- Holds an ultrasonic ranger at the front of a teaching robot and gives the car its face.
- Ranger board: 45 × 20 mm, glued behind the plate. Two cans, 16 mm across and 11.5 mm high, stand 26 mm apart on the board's middle line and must look out forwards.
- A crystal, 9.5 × 3.4 mm and 3.5 mm high, sits on the same side of the board, 7 mm below that line and midway between the cans.
- One M4 screw holds the plate to a bracket leg behind it. The leg reaches 8 mm above the screw. The screw stands 17 mm to one side of the car's middle, so the plate must shift sideways and turn on it.
- Knocks of 5 N on the top edge.
- 1,000 a year, dry classrooms.

Cans and crystal both stand on the glued side, so the plate needs openings for all three or the board will not lie flat. Laser cutting makes them in one pass, in 4 mm MDF, which is just thicker than the crystal is high.

The can holes are 18 mm, 1 mm clear all round. Their centres lie 22.5 mm above the screw line, so the board ends 4.5 mm above the bracket leg. The plate is 47 mm wide, 1 mm past the board on each side, over a 42 mm chin.

The chin has a middle hole and a slot on each side with 7 mm of travel, for centring the face. With the screw at a slot's outer end, 16 mm out, the face stands 1 mm off the car's middle.

Across the chin's hole and slots 13 mm of wood remains. A knock on the far top corner, 53 mm from the screw, gives 5 × 53 / 35 mm³ = 8 MPa, against 23 for thin MDF. The thinnest spot is the 0.35 mm left between the crystal's slot and each can hole. The laser may burn through it. The top edge then hangs on the 1.5 mm of wood outside each can hole, where a knock on the corner gives 5 × 12.5 / 4 mm³ = 16 MPa, still below 23 even without the glued board's help.

The part in build123d (millimetres):

```python
"""Face plate."""

from build123d import *

PLATE = 4  # MDF
HOLE = 5  # in the plates, for M4
FACE_W, FACE_TOP = 47, 35
CHIN_W, CHIN_TOP, CHIN_BOTTOM = 42, 10, -5
FACE_CORNER, FACE_STEP_CORNER = 2.5, 1
EYE, EYE_PITCH, EYE_Y = 18, 26, 22.5
FACE_SLOT_IN, FACE_SLOT_OUT = 9, 16  # middles of a slot's ends
CRYSTAL_SLOT, CRYSTAL_Y = (12, 4.5), 15.5

with BuildPart() as plate:
    with BuildSketch() as outline:
        with Locations((0, (FACE_TOP + CHIN_TOP) / 2)):
            Rectangle(FACE_W, FACE_TOP - CHIN_TOP)
        with Locations((0, (CHIN_TOP + CHIN_BOTTOM) / 2)):
            Rectangle(CHIN_W, CHIN_TOP - CHIN_BOTTOM)
        bottom, step, top = outline.vertices().group_by(Axis.Y)
        fillet(bottom + top, FACE_CORNER)
        fillet([v for v in outline.vertices() if abs(v.Y - CHIN_TOP) < 0.01], FACE_STEP_CORNER)
        with Locations((0, EYE_Y)), GridLocations(EYE_PITCH, 0, 2, 1):
            Circle(EYE / 2, mode=Mode.SUBTRACT)  # for the HC-SR04's cans
        with Locations((0, CRYSTAL_Y)):
            SlotOverall(*CRYSTAL_SLOT, mode=Mode.SUBTRACT)
        Circle(HOLE / 2, mode=Mode.SUBTRACT)
        with GridLocations(FACE_SLOT_IN + FACE_SLOT_OUT, 0, 2, 1):
            SlotCenterToCenter(FACE_SLOT_OUT - FACE_SLOT_IN, HOLE, mode=Mode.SUBTRACT)
    extrude(amount=PLATE)

result = plate.part
```
